Inside a robot's driven wheel, this part holds the motor's stator and the parking brake on the fixed axle.

Datum: wheel's middle plane; z outboard along the axle.
- Axle: 20 mm, with a 6 mm key, 18 mm long, centred on z = −15. Its collar faces the part at z = −2. A bearing's inner ring presses on it at z = −28.
- Stator: 98 mm bore, z = −8 to 20. Its windings start at 108 mm diameter. It is glued to the part.
- Brake: 84 mm outside, 50 mm bore, seated at z = −2 and reaching z = 21.2. Three M4 threads on a 68 mm circle.
- Encoder head: seated at z = −10 on the inboard side, two M3 screws 16 mm apart, 33 mm from the axis.
- Motor and signal leads leave the axle outboard of the collar face and must cross to the inboard side.

Torque: 30 N·m from the motor or 22 N·m from the brake. The stator's heat must get away. 240 a year.

Aluminium carries the stator's heat to the axle and costs little weight. Nearly every surface is round, so the part is turned, and bore and stator seat are cut in one chucking to keep the air gap even.

The brake and encoder faces leave an 8 mm web between them. From it a 4 mm wall runs outboard inside the stator, with a 90 mm bore that clears the brake by 3 mm all round. A 2 mm shoulder, 102 mm across, stops the stator at z = −8 and stays inside the windings. The seat is 0.04 mm smaller than the stator's bore, which leaves room for the glue. The motor's 30 N·m shears the glue with 30 N·m / 49 mm = 612 N over π × 98 × 28 = 8600 mm², or 0.07 MPa, which is little for a retaining compound.

The hub fills the 26 mm between collar and bearing, so the bearing's ring clamps it against the collar. Its keyway takes 30 N·m / 10 mm = 3 kN. Over the key's 12 mm of straight flank, 2.5 mm high, that is 100 MPa, which 6061-T6 bears.

Two 6 mm holes lie 20.5 mm from the axis, between the hub and the brake's 50 mm bore, so leads pass through the web without touching the brake.

The part in CadQuery (millimetres):

```python
"""Stator cup."""

import cadquery as cq

AXLE_D = 20
HUB_BEARING_Z = 28
STATOR_BORE = 98
STACK = (-8, 20)
CUP_WEB = (-10, -2)
CUP_LEAD_R = 20.5
BRAKE_PCD = 68
ENCODER_AT = (0, -33)
KEY = 6

CLEAR = {3: 3.4, 4: 4.5, 5: 5.5, 6: 6.6, 8: 9}
ENCODER_SCREWS = [(ENCODER_AT[0] + x, ENCODER_AT[1]) for x in (-8, 8)]
KEY_REACH = 2.8

bore, (back, floor) = AXLE_D / 2 + 0.02, CUP_WEB
spigot = STATOR_BORE / 2 - 0.02

# (radius, z), with the chamfers drawn in
profile = [
    (bore, -HUB_BEARING_Z + 0.5),
    (bore + 0.5, -HUB_BEARING_Z),
    (14, -HUB_BEARING_Z),
    (17, -HUB_BEARING_Z + 3),
    (17, back),
    (51, back),
    (51, STACK[0]),
    (spigot, STACK[0]),
    (spigot, STACK[1] - 0.8),
    (spigot - 0.8, STACK[1]),
    (45 + 0.5, STACK[1]),
    (45, STACK[1] - 0.5),
    (45, floor),
    (bore + 0.5, floor),
    (bore, floor - 0.5),
]
cup = cq.Workplane("XZ").polyline(profile).close().revolve(360, (0, 0, 0), (0, 1, 0))

# A keyway along +x of the bore
keyway = cq.Workplane("XY").box(
    AXLE_D / 2 + KEY_REACH, KEY, 4 * HUB_BEARING_Z, centered=(False, True, True)
)
cup = cup.cut(keyway)

# Holes from the floor down through the web
result = (
    cup.copyWorkplane(cq.Workplane("XY", origin=(0, 0, floor)))
    .pushPoints([(0, -CUP_LEAD_R), (0, CUP_LEAD_R)])
    .hole(6, floor - back)
    .polarArray(BRAKE_PCD / 2, 90, 360, 3)
    .hole(CLEAR[4], floor - back)
    .pushPoints(ENCODER_SCREWS)
    .hole(3, floor - back)
)
```
